The robot's moulded body needs a frame across its front, which steadies the top and carries the lid's latch. One a robot, 100 a year.

Datum: centreline, the body's inside floor, and the front face of the food tub. The body's front wall is 47 mm ahead of the tub; its ceiling is 327 mm up, but varies with each moulding.

- Two slotted feet take M4 screws at x = ±100, height 24.5 mm.
- Ceiling screws, M4 from above: x = ±80, 29 mm ahead, and x = ±66, 19 mm ahead. The latter hold the food liner, with 30 N in all.
- The latch has a flat back 10 mm ahead, with M3 threads at x = 12 and 42, height 311.7 mm.
- Beside it a drained pocket, 29.5 mm wide from x = −25 with the socket of its reed switch, rises almost to the ceiling. Its screws are at x = −23, heights 303.5 and 313.5 mm.

The lid can pull the latch up with 15 N. Cable looms run down to the deck and need tying.

Screws come from above and from behind, so the part needs a horizontal and an upright face. One bend in 2 mm aluminium 5052 gives both. It is laser-cut and left bare, without a tool.

The upright is 232 mm wide and 319 mm high. It stops 8 mm above the floor, so it can rise to the ceiling of each moulding before the feet are tightened. The 34 mm flange lies under the ceiling and holds clinch nuts for the four screws, which nobody could reach with a spanner. Its front corners are cut by 16 mm.

A notch 32.5 mm wide opens flange and upper edge for the pocket. Latch and pocket screw to the web just below and beside it.

An arch 172 mm wide leaves two 30 mm legs and lets the looms through. Two windows save about 165 g. Four pairs of slots form bridges for cable ties.

CAD program (FreeCAD, mm):

```python
"""Front hoop. Ahead is -y; z = 0 lies 193.5 mm below the body's inside floor, y = 0 lies 163 mm behind the tub's front face."""

import FreeCAD as App
import Part
from FreeCAD import Vector

SHEET_T = 2
POST_X = 100
SHELL_Z = 190
SHELL_TOP = 524
SHELL_T = 3.5
FLOOR_Z, CEILING_Z = SHELL_Z + SHELL_T, SHELL_TOP - SHELL_T
LINER_SCREW = (66, 182)
HOOP_X, HOOP_Y, HOOP_LEG, HOOP_CLEAR, HOOP_ARCH_Z = 116, 171, 30, 8, 250
FOOT_SCREW_Z = 218
HOOP_SCREW = (80, -192)
LEAF_T = 2
KNUCKLE_BORE = 8.2
KNUCKLE_R = KNUCKLE_BORE / 2 + LEAF_T
HINGE_Z = SHELL_TOP + KNUCKLE_R
LID_Z = HINGE_Z + KNUCKLE_R
BOLT_DROP = 31
BOLT_Z = LID_Z - BOLT_DROP
LATCH_HOLES = (12, 42)
STRIKER_WELL_SCREWS = [(-23, 497), (-23, 507)]
TIE_BRIDGE_Z = 264
FRONT_BRIDGES = [(-60, TIE_BRIDGE_Z), (60, TIE_BRIDGE_Z), (-60, 410), (60, 410)]
CLEARANCE = {3: 3.4, 4: 4.5, 5: 5.5, 6: 6.6}
CLINCH = {3: (4.2, 6.3, 1.5), 4: (5.4, 7.9, 2)}  # shank, body, height


def bent_section(points, thickness):
    """The section of a sheet with one square bend, along its middle line; the inside radius is one thickness."""
    start, corner, tip = points
    before = (corner - start).normalize()
    after = (tip - corner).normalize()
    middle = 1.5 * thickness
    centre = corner + (after - before) * middle
    outward = (before - after).normalize()

    def side(radius):
        first = start - after * (radius - middle)
        a, b = centre - after * radius, centre + before * radius
        last = tip + before * (radius - middle)
        return first, a, centre + outward * radius, b, last

    first, a, m, b, last = side(thickness)
    outer_first, outer_a, outer_m, outer_b, outer_last = side(2 * thickness)
    outline = Part.Wire([
        Part.LineSegment(first, a).toShape(),
        Part.Arc(a, m, b).toShape(),
        Part.LineSegment(b, last).toShape(),
        Part.LineSegment(last, outer_last).toShape(),
        Part.LineSegment(outer_last, outer_b).toShape(),
        Part.Arc(outer_b, outer_m, outer_a).toShape(),
        Part.LineSegment(outer_a, outer_first).toShape(),
        Part.LineSegment(outer_first, first).toShape(),
    ])
    return Part.Face(outline)


def oblong(limits, radius, reach):
    """A cutter along y with rounded corners."""
    left, right, bottom, top = limits
    box = Part.makeBox(right - left, 2 * reach, top - bottom, Vector(left, -reach, bottom))
    return box.makeFillet(radius, [e for e in box.Edges if e.BoundBox.YLength > reach])


def slot(x, z, length, width, reach):
    """A cutter along y for an upright slot."""
    r, h = width / 2, (length - width) / 2
    a, b = Vector(x - r, -reach, z - h), Vector(x + r, -reach, z - h)
    c, d = Vector(x + r, -reach, z + h), Vector(x - r, -reach, z + h)
    outline = Part.Wire([
        Part.Arc(a, Vector(x, -reach, z - h - r), b).toShape(),
        Part.LineSegment(b, c).toShape(),
        Part.Arc(c, Vector(x, -reach, z + h + r), d).toShape(),
        Part.LineSegment(d, a).toShape(),
    ])
    return Part.Face(outline).extrude(Vector(0, 2 * reach, 0))


LINER_SCREWS = [(i * LINER_SCREW[0], j * LINER_SCREW[1]) for j in (-1, 1) for i in (-1, 1)]
HOOP_SCREWS = [(-HOOP_SCREW[0], HOOP_SCREW[1]), HOOP_SCREW]
FRONT_HOOP_NUTS = HOOP_SCREWS + LINER_SCREWS[:2]


def hoop(end, reach, windows, notch, bridges, holes, top_nuts):
    """A frame across the body, with a flange under the shell's top; a well stands in its notch."""
    web, top = end * (HOOP_Y + SHEET_T / 2), CEILING_Z - SHEET_T / 2
    points = [
        Vector(-HOOP_X, web, FLOOR_Z + HOOP_CLEAR),
        Vector(-HOOP_X, web, top),
        Vector(-HOOP_X, end * reach, top),
    ]
    frame = bent_section(points, SHEET_T).extrude(Vector(2 * HOOP_X, 0, 0))
    corners = [e for e in frame.Edges
               if e.BoundBox.ZLength > SHEET_T / 2 and abs(e.CenterOfMass.y - end * reach) < 0.01]
    frame = frame.makeChamfer(16, corners)

    through = reach + 5
    leg = HOOP_X - HOOP_LEG
    cutters = [oblong((-leg, leg, 2 * FLOOR_Z - HOOP_ARCH_Z, HOOP_ARCH_Z), 12, through)]
    cutters += [oblong(window, 8, through) for window in windows]
    cutters.append(oblong((*notch, LID_Z), 3, through))
    # bridges for cable ties
    cutters += [slot(x + dx, z, 9, 3, through) for x, z in bridges for dx in (-5, 5)]
    for x, z, d in holes + [(x, FOOT_SCREW_Z, CLINCH[4][0]) for x in (-POST_X, POST_X)]:
        cutters.append(Part.makeCylinder(d / 2, 2 * through, Vector(x, -through, z), Vector(0, 1, 0)))
    for x, y in top_nuts:
        cutters.append(Part.makeCylinder(CLINCH[4][0] / 2, 3 * SHEET_T, Vector(x, y, CEILING_Z - 2 * SHEET_T)))
    return frame.cut(cutters)


holes = [(x, z, CLEARANCE[3]) for x, z in STRIKER_WELL_SCREWS + [(x, BOLT_Z) for x in LATCH_HOLES]]

result = hoop(-1, 205, [(-86, 86, 278, 396), (-86, 86, 424, 488)], (-26.5, 6, 513), FRONT_BRIDGES, holes, FRONT_HOOP_NUTS)
Part.show(result)
```
